- Carries suction-cup holders on a robot's sheet-gripping tool.
- Datum: the middle of the bar.
- The beam that supports it sends two M8 screws into it, 48 mm to either side of the middle. They reach 21 mm into the bar.
- The cup holders are split clamps with a 25 mm bore, 16 mm wide. They must slide and turn to suit each sheet, with centres up to 400 mm from the middle.
- Load: 65 N at each cup, which is a sixth of a 20 kg sheet, doubled for acceleration.
- Oil mist; 2,400 a year.

The clamps call for a round 25 mm bar, and they need a smooth one to slide on. Drawn 6061-T6 comes that way, so sawing to length and tapping two holes is all the work.

A solid bar is preferred to a tube because the M8 screws need thread. The two threads go right through, so the bar has no wrong way round.

The thread is also the weakest place. A cup at 400 mm has a lever of 352 mm to it: 65 N × 352 mm = 23 N m. With the hole taken out, about 700 mm³ of section modulus remains, which gives 33 MPa. The same load bends the end by less than 1 mm.

At 870 mm long, the bar extends 27 mm past the outermost clamp.

CAD program (build123d, mm):

```python
"""Cross bar."""

import math
from collections import namedtuple
from build123d import *

LEAD = 0.5
PITCH = {3: 0.5, 4: 0.7, 5: 0.8, 6: 1, 8: 1.25, 10: 1.5, 12: 1.75, 16: 2, 20: 2.5, 24: 3, 36: 3}
KEY_W = 5
KEY_SUNK = 3
FRAME_W = 136
RAIL_W = 40
BAR_D = 25
BAR_L = 870
X, Y, Z = Vector(1, 0, 0), Vector(0, 1, 0), Vector(0, 0, 1)


def tan(angle):
    return math.tan(math.radians(angle))


def at(x=0, y=0, z=0, way=Z):
    """A place whose own z points along way."""
    return Plane((x, y, z), x_dir=Z if way.X else X, z_dir=way).location


def up(height):
    return Pos(0, 0, height)


def pair(place, gap):
    return [place * Pos(i * gap / 2, 0) for i in (-1, 1)]


def rod(place, d, z0, z1):
    return Solid.make_cylinder(d / 2, z1 - z0, Plane(place * up(z0)))


def block(place, w, h, z0, z1):
    return Solid.make_box(w, h, z1 - z0, Plane(place * Pos(-w / 2, -h / 2, z0)))


def outline(points, radius=0):
    """A face through these corners, rounded."""
    if sum(a[0] * b[1] - a[1] * b[0] for a, b in zip(points, [*points[1:], points[0]])) < 0:
        points = points[::-1]
    face = Face(Wire.make_polygon(points))
    return face.fillet_2d(radius, face.vertices()) if radius else face


def oblong(w, h, radius=0):
    return outline([(-w / 2, -h / 2), (w / 2, -h / 2), (w / 2, h / 2), (-w / 2, h / 2)], radius)


Round = namedtuple("Round", "outside inside", defaults=((),))  # two lines of (diameter, z), with z rising


def half_section(shape):
    inside = shape.inside or [(0, shape.outside[0][1]), (0, shape.outside[-1][1])]
    return Plane.XZ * outline([(d / 2, z) for d, z in [*shape.outside, *inside[::-1]]])


Seat = namedtuple("Seat", "name at d high inner fit spigot lead", defaults=(0, False, False, True))  # a round cut that stands on its floor
Flat = namedtuple("Flat", "name at w h high")  # a face-milled field
Holes = namedtuple("Holes", "name places d depth thread fit", defaults=(0, False))
Keyseat = namedtuple("Keyseat", "name at long")  # on the shaft's skin
Groove = namedtuple("Groove", "name at path wide deep")  # for a seal: path is its middle line, on the face
FLAT_R, DRILL_POINT = 25, 140


def tapped(name, places, size, length):
    return Holes(name, places, size, length + 3 * PITCH[size], length)


def band(path, wide):
    """The strip along a closed line."""
    return Face(path.offset_2d(wide / 2), [path.offset_2d(-wide / 2)])


def cutters(feature):
    """The solids that a feature takes away."""
    def spun(points):
        return Solid.revolve(half_section(Round(points)) if points[0][0] else Plane.XZ * outline([(d / 2, z) for d, z in points] + [(0, points[-1][1])]), 360, Axis.Z)

    if isinstance(feature, Flat):
        return [feature.at * Solid.extrude(oblong(feature.w, feature.h, FLAT_R), Z * feature.high)]
    if isinstance(feature, Groove):
        return [feature.at * up(1) * Solid.extrude(band(feature.path, feature.wide), Z * (-feature.deep - 1))]
    if isinstance(feature, Keyseat):
        ends = [rod(place, KEY_W, -KEY_SUNK, 1) for place in pair(feature.at, feature.long - KEY_W)]
        return [block(feature.at, feature.long - KEY_W, KEY_W, -KEY_SUNK, 1).fuse(*ends)]
    if isinstance(feature, Seat):
        d, top = feature.d, feature.high
        if feature.spigot:
            inside = [(feature.inner, 0), (feature.inner, top)]
            return [feature.at * Solid.revolve(half_section(Round([(d, 0), (d, top)], inside)), 360, Axis.Z)]
        mouth = [(d, top - LEAD), (d + 4 * LEAD, top + LEAD)] if feature.fit and feature.lead else [(d, top)]
        return [feature.at * spun([(d, 0), *mouth])]
    drill = feature.d - PITCH[feature.d] if feature.thread else feature.d
    line = [(0, -feature.depth - (drill <= 25) * drill / 2 / tan(DRILL_POINT / 2)), (drill, -feature.depth)]
    if feature.thread:
        line += [(drill, -feature.thread), (feature.d, -feature.thread)]
    hole = spun([*line, (feature.d, 1)])
    return [place * hole for place in feature.places]


def machine(features):
    """Cuts the features into the part that is being built."""
    add([solid for feature in features for solid in cutters(feature)], mode=Mode.SUBTRACT, clean=False)


def along_y(y, x=0, z=0):
    return at(x, y, z, Y)


RAIL_GAP = FRAME_W - RAIL_W
BAR_CUTS = [tapped("frame screws", [along_y(BAR_D / 2, 0, side * RAIL_GAP / 2) for side in (-1, 1)], 8, BAR_D + 6)]

with BuildPart() as bar:
    Cylinder(BAR_D / 2, BAR_L)
    machine(BAR_CUTS)

result = bar.part
```
